- Needed: the front half of a serving robot's skirt, 3,000 a year. It is knocked by feet and chairs, and wiped damp.
- Datum: floor centre; x sideways, y backward, z up, in mm.
- Shape: oval. Half width 238 and front y −269 at z 180; 160 and −207 at z 610; 137 and −163 at z 760.
- Borders: hem z 171 at y −20, rising evenly to 173.5 at the front; rear half from y −20; hip collar above z 787 + 0.155(y + 20), with a 2 mm seam. Side openings span y −186 to 144, z 186 to 759.
- Middle deck, front faces y −225: 8 mm holes at x ±50, z 243; M4 thread at x 0, z 275.
- Deck tabs, 4 thick, x ±192 to ±196, y −41 to −21, end at the hem.
- Upper frame, face y −138: upright slots for 4.2 mm screws from behind, x ±63, z 724.
- Oval sensor plates: 86 × 27 at z 275, 58 × 26 at z 505, with 20 mm sockets at x ±28 and ±12.

A half shell this tall wants one mould and one pull, so I draw it forward in ABS with a 3.5 mm wall. Pegs, bosses, well and ribs all point that way.

Two pegs set its place on the middle deck, and one screw beside them holds it. The sensor plate hides that screw, and also the spot where the sprue is drilled out. At the top, two bosses take screws from behind. The frame's slots let the moulding find its own height, and the hip seam takes up the difference.

The lower corners would be free to spring outward. There the hem turns in as a shelf, 2.2 mm thick at the seam and 3.6 mm at its front end, with a fork that slides onto the deck's tab. Inside its flared mouth the fork narrows from 7.1 mm to 4.6 mm at its closed end, where the front edge of the 4 mm tab has about 0.4 mm of play each side.

Both sensor plates lie in recesses 1.4 mm deep, with 21 mm holes for their sockets. Level ribs at z 330, 440 and 600 stiffen the wall.

The model, in CadQuery:

```python
"""Skirt front."""

import math
import cadquery as cq


def totals(steps):
    """The running totals of some steps, from 0."""
    sums = [0]
    for step in steps:
        sums.append(sums[-1] + step)
    return sums


def between(rows, x):
    """The row at x, on smooth curves through the given rows."""
    def slope(k):
        a, b, c = rows[max(k - 1, 0)], rows[k], rows[min(k + 1, len(rows) - 1)]
        if a is b or b is c:
            return [(v - u) / (c[0] - a[0]) for u, v in zip(a, c)]
        h, g = b[0] - a[0], c[0] - b[0]
        return [((v - u) * g / h + (w - v) * h / g) / (h + g) for u, v, w in zip(a, b, c)]

    k = min(max(sum(r[0] <= x for r in rows) - 1, 0), len(rows) - 2)
    h = rows[k + 1][0] - rows[k][0]
    t = (x - rows[k][0]) / h
    return [(1 + 2 * t) * (1 - t) ** 2 * a + t * (1 - t) ** 2 * h * p + t * t * (3 - 2 * t) * b + t * t * (t - 1) * h * q
            for a, b, p, q in zip(rows[k], rows[k + 1], slope(k), slope(k + 1))]


def spot(z, turn, wall=0.0):
    """The point of the skirt at z, turned from +X toward +Y, wall below its surface."""
    def point(z, turn):
        _, half, front, back = between(SKIRT, z)
        c, s = math.cos(math.radians(turn)), math.sin(math.radians(turn))
        return cq.Vector(half * c, SKIRT_MID + s * (back - SKIRT_MID if s > 0 else SKIRT_MID - front), z)

    here = point(z, turn)
    if not wall:
        return here
    inward = (point(z + 0.01, turn) - point(z - 0.01, turn)).cross(point(z, turn + 0.1) - point(z, turn - 0.1))
    return here + inward.normalized() * wall


def stations():
    """Places at even steps along the skirt's outline."""
    a, b = SKIRT[0][0], SKIRT[-1][0]
    fine = [a + (b - a) * (1 - math.cos(k * math.pi / 600)) / 2 for k in range(601)]
    outline = [between(SKIRT, z) for z in fine]
    run = totals(math.dist(p, q) for p, q in zip(outline, outline[1:]))
    return [between(list(zip(run, fine)), run[-1] * k / (STATIONS - 1))[1] for k in range(STATIONS)]


def skin(wall=0.0, start=None):
    """The skirt as a solid, wall below its surface: all round, or the half that begins at the turn start.
    A body inside the surface runs a little past the open faces, so that a shell is the one less the other."""
    places, wires = stations(), []
    turns = [k * 15 + 90 for k in range(24)] if start is None else [start + k * 12 for k in range(16)]
    for z in places:
        points = [spot(z, t, wall) for t in turns]
        if z in (places[0], places[-1]):
            level = z + (-1 if z == places[0] else 1) * wall / 4
            points = [cq.Vector(p.x, p.y, level) for p in points]
        if start is None:
            wires.append(cq.Wire.assembleEdges([cq.Edge.makeSpline(points, periodic=True, parameters=list(range(25)))]))
            continue
        ways = [(spot(z, turns[0] + 1) - spot(z, turns[0])).normalized(), (spot(z, turns[-1]) - spot(z, turns[-1] - 1)).normalized()]
        points[0], points[-1] = points[0] - ways[0] * min(wall / 8, 0.4), points[-1] + ways[1] * min(wall / 8, 0.4)
        ways = [ways[0] * (points[1] - points[0]).Length, ways[1] * (points[-1] - points[-2]).Length]
        wires.append(cq.Wire.assembleEdges([
            cq.Edge.makeSpline(points, tangents=ways, parameters=list(range(16)), scale=False),
            cq.Edge.makeLine(points[-1], points[0]),
        ]))
    return cq.Solid.makeLoft(wires)


def grown(points, by):
    """A closed, anticlockwise outline, moved outward."""
    points = [cq.Vector(*p) for p in points]
    ways = [(c - b).normalized() + (b - a).normalized() for a, b, c in zip(points[-1:] + points[:-1], points, points[1:] + points[:1])]
    return [p + cq.Vector(w.y, -w.x).normalized() * by for p, w in zip(points, ways)]


def paces(points):
    """Parameters for a closed spline through the points."""
    return totals(math.dist(a, b) ** 0.8 for a, b in zip(points, points[1:] + points[:1]))


def post(at, way, d, length, draft=0.0):
    """A round post or hole from a point along a direction. With draft it widens on the way."""
    at, way = cq.Vector(at), cq.Vector(way)
    if draft:
        return cq.Solid.makeCone(d / 2, d / 2 + length * math.tan(math.radians(draft)), length, at, way)
    return cq.Solid.makeCylinder(d / 2, length, at, way)


def well(at, way, length):
    """A screw well whose floor bears at a point: its outside, its inside and the screw's hole."""
    at, way = cq.Vector(at), cq.Vector(way)
    return (post(at, way, WELL_D + 2 * WELL_WALL, length, 1), post(at + way * WELL_FLOOR, way, WELL_D, length, 1),
            post(at - way, way, M4_CLEAR, WELL_FLOOR + 2))


def pilot(at, way, d, room):
    """The pilot hole of a boss, cored with draft to just short of the wall at the far end of the room."""
    at, way = cq.Vector(at), cq.Vector(way)
    reach = sum(e.Length() for e in cq.Edge.makeLine(at, at + way * 100).intersect(room).Edges())
    return post(at, way, d + 0.1, round(reach - 0.5), -0.55)


def peg(at):
    """A boss that stands on a tab at a point and points forward, with a spigot through the tab's hole."""
    return (
        cq.Workplane("XY", origin=at)
        .polyline([(0, PEG_LONG), (PEG_D / 2 - 0.5, PEG_LONG), (PEG_D / 2 + 0.007, PEG_LONG - 0.5), (PEG_D / 2 + 0.1, 0),
                   (PEG_BOSS / 2, 0), (PEG_BOSS / 2 + 0.7, -45), (0, -45)])
        .close()
        .revolve(360, (0, 0, 0), (0, 1, 0))
        .val()
    )


def hoop_rib(z, spread, wall):
    """A level rib in the skirt's front. It stands along the mould's pull and runs out into the wall at both ends."""
    sections = []
    for k, share in enumerate((0.05, 0.75, 1, 1, 1, 0.75, 0.05)):
        p, high = spot(z, 270 + spread * (k / 3 - 1), wall / 2), share * RIB_HIGH
        thin = RIB_THICK - 2 * high * math.tan(math.radians(1))
        corners = [cq.Vector(p.x, p.y + h, z + t / 2) for h, t in ((0, -RIB_THICK), (high, -thin), (high, thin), (0, RIB_THICK))]
        sections.append(cq.Wire.makePolygon(corners, close=True))
    return cq.Solid.makeLoft(sections)


def beyond(plane, offset=0):
    """The space on the side that a plane faces."""
    return cq.Workplane(plane).workplane(offset=offset).rect(2000, 2000).extrude(2000)


WALL_LARGE = 3.5
SEAM = 0.4
WELL_D, WELL_WALL, WELL_FLOOR = 9.5, 2, 2.5
SKIRT_SEAM = 1
SHUT_OFF = 4                                           # the lean of hidden edges along which a mould's halves shut
RIB_HIGH = 14
RIB_THICK = 1.8
SKIRT_RIBS = (330, 440, 600)
PEG_D = 7.5
PEG_LONG = 7
PEG_BOSS = 10
PEG_CORE = 4.5
SKIRT_PLAY = 2
BOSS_D = 8.4
PILOT_D = 3.3
M4_CLEAR = 4.5
BACK = (0, 1, 0)
FORWARD = (0, -1, 0)
SIDES = (1, -1)
SKIRT_MID = -20
# rows: (z, half width, front y, back y)
SKIRT = [(62, 261, -275, 277), (100, 256, -274, 267), (140, 248, -272, 251), (180, 238, -269, 232), (230, 226, -265, 211),
         (340, 203, -253, 175), (470, 181, -234, 147), (610, 160, -207, 131), (700, 148, -186, 126), (760, 137, -163, 121),
         (795, 124, -141, 117), (822, 108, -114, 113)]
STATIONS = 28
SLOT_HIGH = 171
HIP_SEAM = cq.Plane((0, SKIRT_MID, 787), (1, 0, 0), (0, -0.155, 1))
STRIPE_OUTER = [(-20, 759), (-52, 749), (-78, 727), (-102, 695), (-123, 651), (-141, 592), (-159, 505), (-174, 412), (-183, 333), (-186, 267), (-182, 230), (-171, 207), (-153, 195),
                (-120, 190), (-70, 188), (-20, 186), (40, 188), (95, 191), (125, 198), (142, 218), (144, 255), (136, 310), (118, 420), (103, 540), (90, 640), (76, 696), (50, 731), (14, 750)]
HEM = cq.Plane((0, SKIRT_MID, SLOT_HIGH), (1, 0, 0), (0, 0.01, 1))
SHELF_X = 178
SHELF_THICK = 2.2
FORK_LONG = 22
FORK_PLAY = 0.3
SONAR_SOCKET = 16
LOW_PAIR, HIGH_PAIR = ((28, -246, 275), (86, 27)), ((12, -214, 505), (58, 26))          # the back of the left sonar, and the size of the pair's plate
FRONT_SPRUE_HOLE = ((13, -272, LOW_PAIR[0][2]), BACK, 6, 20)                             # start, direction, diameter, depth; behind the sensor plate
HEAVY = 8
DECK = 4
PLATE_Z = 67
PILLAR = 150
PLATE_TOP = PLATE_Z + HEAVY
MIDDLE_Z = PLATE_TOP + PILLAR
MIDDLE_TOP = MIDDLE_Z + DECK
RING_Z = 700
TAB_DROP = 14


def mirrored(points):
    return [(side * p[0], *p[1:]) for side in SIDES for p in points]


MIDDLE_DECK = [(70, -217), (188, -105), (188, 55), (105, 175)]
SKIRT_RING = [(80, -130), (113, -85), (113, 25), (64, 98)]
TAB_REACH = 2 * DECK
SKIRT_FRONT_PEGS, SKIRT_FRONT_WELL = mirrored([(50, MIDDLE_DECK[0][1] - TAB_REACH, MIDDLE_TOP + TAB_DROP)]), (0, MIDDLE_DECK[0][1] - TAB_REACH, LOW_PAIR[0][2])
SKIRT_FRONT_SCREWS = mirrored([(63, SKIRT_RING[0][1] - TAB_REACH, RING_Z + 24)])          # driven from behind, through the upper frame's slots
HEM_TAB = (MIDDLE_DECK[1][0] + TAB_REACH, SKIRT_MID - FORK_LONG / 2, SLOT_HIGH)
FRONT_HALF = 180


def stripe_cut(outline, low, high, draft):
    """An outline of the side opening, drawn out through the skirt's left side, +x."""
    def wire(x, margin):
        points = [cq.Vector(x, p.x, p.y) for p in grown(outline, margin)]
        return cq.Wire.assembleEdges([cq.Edge.makeSpline(points, periodic=True, parameters=paces(outline))])

    return cq.Solid.makeLoft([wire(low, -1.5), wire(high, -1.5 + (high - low) * math.tan(math.radians(draft)))], True)


def sonar_cut(pair, margin):
    (_, y, z), (wide, high) = pair
    return (
        cq.Workplane("XZ", origin=(0, y + 11, z))
        .rect(wide + 2 * margin, high + 2 * margin)
        .extrude(40)
        .edges("|Y")
        .fillet(high / 2 + margin - 0.5)
    )


def sonars(pair, back=0):
    x, y, z = pair[0]
    return mirrored([(x, y + back, z)])


def hem_shelves():
    """The shelves, as far as they lie inside the skirt. They thicken toward the front, with the mould's draft. Each fork has a flared mouth.
    The mould parts along their inner edges and the forks' flanks, which lean for its shut-off."""
    middle, half, lean = HEM_TAB[0] - DECK / 2, DECK / 2 + FORK_PLAY, math.tan(math.radians(SHUT_OFF))
    fork = [(half + 3, 0), (half + (FORK_LONG - 4) * lean, -4), (half, -FORK_LONG)]
    top = cq.Plane(HEM.toWorldCoords((0, 0, SHELF_THICK)), (1, 0, 0), (0, 0.018, 1))
    left = (
        cq.Workplane(HEM)
        .workplane(offset=-1)
        .polyline([(SHELF_X - 200 * lean, -200), (260, -200), (260, 0), *((middle + x, y) for x, y in fork),
                   *((middle - x, y) for x, y in fork[::-1]), (SHELF_X, 0)])
        .close()
        .extrude(3 * SHELF_THICK)
        .cut(beyond(top))
        .intersect(cq.Workplane(obj=skin(WALL_LARGE / 2)))
    )
    return left, left.mirror("YZ")


def skirt_front_moulding():
    """Two pegs carry it on the middle deck, where one screw, behind the sensor plate, holds it. The forks hold its lower corners."""
    room, (outside, inside, hole) = skin(WALL_LARGE, FRONT_HALF), well(SKIRT_FRONT_WELL, FORWARD, 45)
    pegs = [peg(at) for at in SKIRT_FRONT_PEGS]
    cores = [pilot((x, y + PEG_LONG, z), FORWARD, PEG_CORE, room) for x, y, z in SKIRT_FRONT_PEGS]
    ribs = [hoop_rib(z, 38, WALL_LARGE) for z in SKIRT_RIBS]
    bosses = [post(at, FORWARD, BOSS_D, 40, 1) for at in SKIRT_FRONT_SCREWS]

    skirt = cq.Workplane(obj=skin(0, FRONT_HALF)).cut(cq.Workplane(obj=room.cut(outside, *pegs, *ribs, *bosses)))
    for shelf in hem_shelves():
        skirt = skirt.union(shelf)
    skirt = (
        skirt
        .intersect(beyond(cq.Plane((0, SKIRT_MID - SKIRT_SEAM / 2, 0), (1, 0, 0), FORWARD)))
        .intersect(beyond(HEM))
        .cut(beyond(HIP_SEAM, -SKIRT_PLAY / 2))
    )

    opening = cq.Workplane(obj=stripe_cut(STRIPE_OUTER, 80, 270, 1))
    skirt = skirt.cut(opening).cut(opening.mirror("YZ"))

    recess_floor = cq.Workplane(obj=skin(1.4, FRONT_HALF))
    for pair in (LOW_PAIR, HIGH_PAIR):
        skirt = skirt.cut(sonar_cut(pair, SEAM).cut(recess_floor))
        for at in sonars(pair, 11):
            skirt = skirt.cut(post(at, FORWARD, SONAR_SOCKET + 5, 40))

    for tool in (inside, hole, *cores, *(pilot(at, FORWARD, PILOT_D, room) for at in SKIRT_FRONT_SCREWS)):
        skirt = skirt.cut(tool)
    return skirt


result = skirt_front_moulding().cut(post(*FRONT_SPRUE_HOLE))
```
